This cover closes the rear top of a drone's body against rain and carries aerials; the frame inside takes the flight loads. Datum: centreline, front seam, lower rim; x sideways, y aft, z up, in mm.

- Lower shell: tongue 2.5 high inside the rim; screws at x ±78, y 18 and 134, z 6.
- Front shell: meets at y 0.
- Hatch: 104 wide, 2.2 thick, ends at y 151, top at z 63, on 1.3 of squeezed foam; screws at x ±46.5, y 55 and 145.
- Arms: 47 × 48 boxes end at x ±82, y 195, z 10, swept 30.5° aft; their spars, 22 diameter, run on into the body at z 7.
- Mast: M6 stud at y 221, z 79; 22 g, 2.2 N in a 10 g landing.
- Aerial jacks, 8 hexagon: (−62, 118, 63), (−44, 194, 61).
- Radome: x 12 to 42, y 158 to 238, z 65.
- Louvres, 108 × 25: both flanks, y 64, z 26.
- Lamps, 6 diameter: flanks, y 142, z 29.

Cooling air enters at the front shoulders. Inside, a duct from y 32 to 90 leads it from a fan to both louvres; its roof falls from z 47 at x ±50 to z 39 at x ±74.5. Yearly need: 100.

So many openings and seats in one faceted skin would need a costly mould with slides. At 100 a year I print it in PA12 and paint it. The skin is 1.2 mm thick, since it bears only its own fittings.

The hatch ledge is sunk 3.5 mm below the deck, which is the lid plus the squeezed foam. Bosses under it take brass inserts, because the hatch is opened often. The mast stands on a 20 mm boss, with one rib across the tail and one along it to spread its pull. Hexagonal pockets stop the aerial jacks from turning as aerials are screwed on.

Scoops at the front shoulders let air in. A 1.2 mm baffle inboard of each one turns the air and its rain downward before it reaches the middle of the body. It ends at y 31.5, just ahead of the cooling duct; alone it would leave a gap of 8 to 15 mm between the duct's roof and the skin, through which rain could blow over to the fan. So a 1.2 mm wall runs from each baffle's rear end out to the flank, from the skin down to z 42. It goes no lower, because the louvre is put in from inside and its flange, which reaches up to z 41, must pass under the wall. The duct's roof falls to z 39, so up to 3 mm stays open there. A strip of soft foam, 5 mm thick, closes it: it is glued to the wall's rear face once the louvre is in, and cut to press 1 mm on the duct's roof and the louvre's flange when the shell is lowered. Short sleeves meet the arm boxes, with slots open at the rim so that the shell can be lowered over the spars.

CAD program (CadQuery, mm):

```python
"""Rear upper shell. The front seam lies at y -26 and the lower rim at z 349."""

import math
import cadquery as cq

THIN = 1.2
GAP = 0.3
CLEAR = {2.9: 3.4}  # clearance holes
INSERT_LONG = {3: 6}
REAR_X, REAR_Y, REAR_TOP = 308, 302, 431
REAR_HEADING, REAR_SLOPE, REAR_ROOT = 30.5, -3, 262
INNER_SPAR = 22
SPAR_Z = -61
BOX_ROOT = (47, 48)
BOX_LIFT = 3
BOX_R = 4
LAMP_D = 6
COMPUTER_AT = 35
DUCT_T = 1
DUCT_HALF = 28
FLOOR, DECK, SPLIT, MID_SEAM, TAIL = 334, 412, 349, -26, 215
FORE_END = ((56, DECK), (61, 403), (64, 392), (64, 344), 56)
AFT = [(MID_SEAM, (56, DECK), (71, 404), (78, 393), (78, 344), 68), (130, (56, DECK), (71, 404), (78, 393), (78, 344), 68),
       (172, (46, 407), (63, 400), (72, 390), (72, 344), 62), (TAIL, (30, 400), (44, 395), (52, 387), (52, 344), 44)]
SHELL_SCREWS, SHELL_SCREW_Z = ((78, -8), (78, 108)), 355
HATCH_X = 52
HATCH_Y = (-157, 125)
HATCH_T = 2.2
HATCH_LEDGE = 11
GASKET_GAP = 1.3
HATCH_SCREWS = [(s * (HATCH_X - HATCH_LEDGE / 2), HATCH_Y[0] + 6 + 90 * k) for k in (2, 3) for s in (1, -1)]
HATCH_SEAT = DECK - HATCH_T - GASKET_GAP
LOUVRE_AT = (38, 375)
LOUVRE_SIZE = (108, 25)
BAFFLE_X = 62
BAFFLE_LOW = 350
FLANK_LAMP_AT = (78, 116, 378)
MAST_AT, POSTS = (0, 195, 428), ((-62, 92, 412), (-44, 168, 410))
JACK_BOSS = 12
JACK_HEX = (8, 2)
JACK_TAIL = (4, 7)
RADOME_X, RADOME_Y, RADOME_Z = (12, 42), (132, 212), (414, 431)
UP, DOWN, INWARD = (0, 0, 1), (0, 0, -1), (-1, 0, 0)


def rod(at, along, d, length):
    return cq.Workplane(cq.Plane(origin=at, normal=along)).circle(d / 2).extrude(length)


def bar(x0, x1, y0, y1, z0, z1, r=0, edges=None):
    """A block between limits; r rounds the selected edges, or all of them."""
    box = cq.Workplane("XY", origin=(x0, y0, z0)).box(x1 - x0, y1 - y0, z1 - z0, centered=False)
    return box.edges(edges).fillet(r) if r else box


def pair(solid):
    """A feature of the left side, and its mirror image."""
    return solid.union(solid.mirror("YZ"))


def inset(points, by):
    """The corners of a profile that lies so far inside."""
    area = sum(a[0] * b[1] - b[0] * a[1] for a, b in zip(points, points[1:] + points[:1]))
    hand = math.copysign(1, area)
    moved = []
    for k, point in enumerate(points):
        before, here, after = (cq.Vector(*p) for p in (points[k - 1], point, points[(k + 1) % len(points)]))
        a, b = (cq.Vector(0, 0, 1).cross(v.normalized()) * hand for v in (here - before, after - here))
        shifted = here + (a + b) * (by / (1 + a.dot(b)))
        moved.append((shifted.x, shifted.y))
    return moved


def outline(points, reach):
    """A closed wire through corners, each blended over that length."""
    corners = []
    for k, point in enumerate(points):
        a = (points[k - 1] - point).normalized()
        b = (points[(k + 1) % len(points)] - point).normalized()
        corners.append((point + a * reach, point, point + b * reach))
    edges = []
    for corner, following in zip(corners, corners[1:] + corners[:1]):
        edges.append(cq.Edge.makeBezier(list(corner)))
        edges.append(cq.Edge.makeLine(corner[2], following[0]))
    return cq.Wire.assembleEdges(edges)


def hull(rows, wall):
    """The faceted body through its rows, or the room that lies a wall inside it."""
    wires = []
    for y, *upper, floor in rows:
        half = [*upper, (floor, FLOOR)]
        corners = inset(half + [(-x, z) for x, z in half[::-1]], wall)
        wires.append(outline([cq.Vector(x, y, z) for x, z in corners], 2.2))
    return cq.Workplane(obj=cq.Solid.makeLoft(wires, True))


def on_arm(solid):
    """Places a solid from the ground under the motor, X level toward the body."""
    return solid.rotate((0, 0, 0), (0, 0, 1), REAR_HEADING + 180).translate((REAR_X, REAR_Y, 0))


spar_z = REAR_TOP + SPAR_Z + REAR_ROOT * math.tan(math.radians(REAR_SLOPE))


def stub(wall):
    """The short sleeve from which the rear left arm grows."""
    middle = spar_z + BOX_LIFT
    w, h = (BOX_ROOT[0] + 1) / 2 - wall, (BOX_ROOT[1] + 1) / 2 - wall
    return on_arm(bar(REAR_ROOT + wall, REAR_ROOT + 62 - wall, -w, w, middle - h, middle + h, BOX_R + 0.5 - wall, "|X"))


def aft_body(wall):
    rows = [(MID_SEAM + wall, *AFT[0][1:]), *AFT[1:-1], (TAIL - wall, *AFT[-1][1:])]
    left = stub(wall)
    return hull(rows, wall).union(left).union(left.mirror("YZ"))


def spar_way():
    """A slot for the spar in the end of the sleeve, open toward the lower rim."""
    return on_arm(
        cq.Workplane("YZ", origin=(REAR_ROOT - 2, 0, (spar_z + SPLIT) / 2))
        .slot2D(INNER_SPAR + 2 + abs(spar_z - SPLIT), INNER_SPAR + 1.6, 90)
        .extrude(8)
    )


def hatch_block(by, z0, z1):
    """The hatch's plan, so far inside its edge, between two heights."""
    return bar(-HATCH_X + by, HATCH_X - by, HATCH_Y[0] + by, HATCH_Y[1] - by, z0, z1, max(8 - by, 0.5), "|Z")


flank, (y, z), (length, high) = AFT[0][3][0], LOUVRE_AT, LOUVRE_SIZE
mast_x, mast_y, mast_z = MAST_AT
radome_x = sum(RADOME_X) / 2
baffle_end = COMPUTER_AT - DUCT_HALF - DUCT_T - 0.5  # just ahead of the air duct
room = aft_body(THIN / 2)

waist = hull([(MID_SEAM - 1, *FORE_END), (MID_SEAM + 4, *FORE_END)], THIN + 0.4)
shell = (
    aft_body(0)
    .cut(aft_body(THIN))
    .cut(waist)
    .cut(pair(spar_way()))
    .intersect(bar(-200, 200, -100, 300, SPLIT, 500))
)

# Sinks the ledge for the hatch into the deck
screws = cq.Workplane("XY", origin=(0, 0, HATCH_SEAT)).pushPoints(HATCH_SCREWS)
shell = (
    shell.union(hatch_block(-2.2, HATCH_SEAT - THIN, DECK - 1).intersect(bar(-200, 200, MID_SEAM, 200, 300, 500)))
    .cut(hatch_block(-0.5, HATCH_SEAT, DECK + 1))
    .cut(hatch_block(HATCH_LEDGE, HATCH_SEAT - 3, DECK))
    .union(screws.circle(8 / 2).extrude(-9))
    .cut(screws.circle((3 + 1) / 2).extrude(-(INSERT_LONG[3] + 1.5)))
)

shell = shell.union(rod(MAST_AT, DOWN, 20, 38))
for p in POSTS:
    shell = shell.union(rod(p, DOWN, JACK_BOSS, 12))

# ribs under the mast
shell = shell.union(room.intersect(bar(-80, 80, mast_y - 0.8, mast_y + 0.8, 390, 420)))
shell = shell.union(room.intersect(bar(-0.8, 0.8, 140, TAIL, 392, 420)))

lip = THIN + 0.2
shell = (
    shell.union(bar(radome_x - 10, radome_x + 10, 142, 182, 404, RADOME_Z[0] - 1, 4, "|Z"))
    .union(bar(*RADOME_X, *RADOME_Y, RADOME_Z[0] - 2, RADOME_Z[0], 4, "|Z"))
    .union(bar(RADOME_X[0] + lip, RADOME_X[1] - lip, RADOME_Y[0] + lip, RADOME_Y[1] - lip,
               RADOME_Z[0], RADOME_Z[0] + 1.5, 4 - lip, "|Z"))
)


def on_bevel(solid):
    return solid.rotate((0, 0, 0), (0, 1, 0), 28).translate((64, 0, 407.5))


# grip ridges
shell = shell.union(pair(on_bevel(bar(-4, 4, 4, 44, -1, 3.5, 1.5))))
shell = shell.union(pair(on_bevel(bar(-4, 4, 62, 118, -1, 3, 1.5))))
for g in (74, 86, 98):
    shell = shell.cut(pair(on_bevel(bar(-5, 5, g, g + 3, 1.5, 4))))

shell = shell.cut(rod((mast_x, mast_y, mast_z - 2), DOWN, 16.4, 40)).cut(rod(MAST_AT, DOWN, 6.5, 3))
for p in POSTS:
    # A hexagon that keeps an aerial's jack from turning, and the way for its lead
    jack = cq.Workplane("XY", origin=p).polygon(6, 2 * (JACK_HEX[0] + GAP) / math.sqrt(3)).extrude(-JACK_HEX[1])
    shell = shell.cut(jack).cut(rod(p, DOWN, JACK_TAIL[0] + GAP, 14))

shell = (
    shell.cut(bar(radome_x - 8, radome_x + 8, 144, 180, 398, RADOME_Z[0] - 1.5, 2.5, "|Z"))
    .cut(rod((radome_x, 150, 400), UP, 6, 20))
    .cut(pair(bar(flank - 4, flank + 1, y - length / 2, y + length / 2, z - high / 2, z + high / 2, 2, "|X")))
)

# turns the scoops' air down
shell = shell.union(pair(room.intersect(bar(BAFFLE_X, BAFFLE_X + THIN, MID_SEAM, baffle_end, BAFFLE_LOW, DECK))))
# A wall out to the flank keeps rain from blowing over the duct. It clears the louvre's flange by 1 mm; foam behind it seals it to the duct's roof
shell = shell.union(pair(room.intersect(bar(BAFFLE_X, flank, baffle_end - THIN, baffle_end, z + high / 2 + 3.5, DECK))))

# air scoops
scoop = (
    cq.Workplane("XZ", origin=(0, MID_SEAM + 3, 0))
    .polyline([(66, 362), (75.5, 362), (75.5, 391), (66, 399)])
    .close()
    .extrude(4)
    .edges("|Y")
    .fillet(2)
)
shell = (
    shell.cut(pair(scoop))
    .cut(pair(rod(FLANK_LAMP_AT, INWARD, LAMP_D + GAP, 4)))
    .cut(pair(bar(flank - 0.4, flank + 1, 98, 98.8, SPLIT, 391)))
    .cut(pair(bar(flank - 0.4, flank + 1, 106, 124, 365, 366.5)))
)
for screw_x, screw_y in SHELL_SCREWS:
    shell = shell.cut(pair(rod((screw_x + 1, screw_y, SHELL_SCREW_Z), INWARD, CLEAR[2.9], 4)))

result = shell
```
